A hand-turned coffee grinder needs a lid over its bean bowl, with an opening to pour through that a shutter turning below the lid can close. With z = 0 on the bowl's top face and the spindle on the axis, the bowl's rim is 132 mm across. Two lugs, 46 mm wide with 5 mm corners, reach 163 mm from end to end along y. The feet of a bracket clamp the lid to the lugs with M4 bolts at (±15, ±73), past 4 mm locating pins at (0, ±70). The shutter turns on a 15 mm bush through the lid, whose 2 mm flange lies on top. Above the feet's underside, the bracket's lower boss begins at 36 mm, and its arch clears a 68 mm radius about a point 28 mm below. The lid meets beans and damp hands. Yearly need: 1,500.

The lid has to be thin where it is clamped, yet stiff over the bowl. A pressed dome does both, so I use 0.91 mm DC01, a soft drawing steel, painted after forming.

The dome has a 61 mm inner radius and rises 31 mm to a flat crown, where the bush's flange can seat. With that flange the top is at about 34 mm, 3 mm below the boss. An 8 mm blend leads into a flat brim, which lets the sheet flow without tearing. The brim is 140 mm across, so it covers the rim, and has two tabs shaped like the lugs.

The pouring window spans 108° between radii of 17 and 49.5 mm, to one side of the arch. Its corners have a 7 mm radius. It is milled after pressing, because a window cut first would stretch out of shape. The holes are 4.5 mm for the bolts, 4.3 mm for the pins and 15.2 mm for the bush.

CAD program (CadQuery, mm):

```python
"""Cover."""

import math

import cadquery as cq

LUGS = (46, 163, 5)
SHEET, COVER_D, DOME_R, DOME_CENTRE, DOME_H, DOME_BLEND = 0.91, 140, 61, -28, 31, 8
WINDOW_IN, WINDOW_OUT, WINDOW_ANGLE, WINDOW_CORNER = 17, 49.5, 54, 7
BUSH_D = 15
BOLT_X = 15
BOLT_Y = 73
BOLTS = [(x, y) for y in (-BOLT_Y, BOLT_Y) for x in (-BOLT_X, BOLT_X)]
LOCATOR_Y = 70
LOCATOR_D = 4
LOCATORS = [(0, -LOCATOR_Y), (0, LOCATOR_Y)]
HEIGHT = DOME_H + 2


def polar(radius, angle):
    return (radius * math.cos(math.radians(angle)), radius * math.sin(math.radians(angle)))


def dome(radius, level):
    """All under a dome with a flat crown and brim, which both lie level above the cover's underside."""
    # centres of the two blends, seen from the dome's centre
    crown_r, crown_y = radius - DOME_BLEND, DOME_H - DOME_BLEND - DOME_CENTRE
    brim_r, brim_y = radius + DOME_BLEND, DOME_BLEND - DOME_CENTRE
    crown_x = math.sqrt(crown_r**2 - crown_y**2)
    brim_x = math.sqrt(brim_r**2 - brim_y**2)

    # ends of the spherical part
    r = radius + level
    foot = (r * brim_x / brim_r, DOME_CENTRE + r * brim_y / brim_r)
    shoulder = (r * crown_x / crown_r, DOME_CENTRE + r * crown_y / crown_r)

    return (
        cq.Workplane("XZ")
        .moveTo(0, level - 10)
        .lineTo(110, level - 10)
        .lineTo(110, level)
        .lineTo(brim_x, level)
        .tangentArcPoint(foot, relative=False)
        .tangentArcPoint(shoulder, relative=False)
        .tangentArcPoint((crown_x, level + DOME_H), relative=False)
        .lineTo(0, level + DOME_H)
        .close()
        .revolve(360, (0, 0, 0), (0, 1, 0))
    )


def sector(inner, outer, angle):
    return (
        cq.Workplane("XY")
        .moveTo(*polar(inner, -angle))
        .lineTo(*polar(outer, -angle))
        .threePointArc((outer, 0), polar(outer, angle))
        .lineTo(*polar(inner, angle))
        .threePointArc((inner, 0), polar(inner, -angle))
        .close()
        .extrude(HEIGHT)
        .edges("|Z")
        .fillet(WINDOW_CORNER)
    )


def in_lug_corner(edge):
    c = edge.Center()
    return abs(math.hypot(c.x, c.y) - COVER_D / 2) < 0.01 and abs(c.y) > 1


lugs = cq.Workplane("XY").rect(LUGS[0], LUGS[1]).extrude(HEIGHT).edges("|Z").fillet(LUGS[2])

cover = (
    cq.Workplane("XY")
    .circle(COVER_D / 2)
    .extrude(HEIGHT)
    .union(lugs)
    .edges("|Z")
    .filter(in_lug_corner)
    .fillet(1.5)
    .cut(sector(WINDOW_IN, WINDOW_OUT, WINDOW_ANGLE))
)
cover = (
    cover.faces(">Z")
    .workplane(origin=(0, 0, 0))
    .hole(BUSH_D + 0.2)
    .pushPoints(BOLTS)
    .hole(4.5)
    .pushPoints(LOCATORS)
    .hole(LOCATOR_D + 0.3)
)
cover = cover.intersect(dome(DOME_R, SHEET)).cut(dome(DOME_R, 0))

result = cover
```
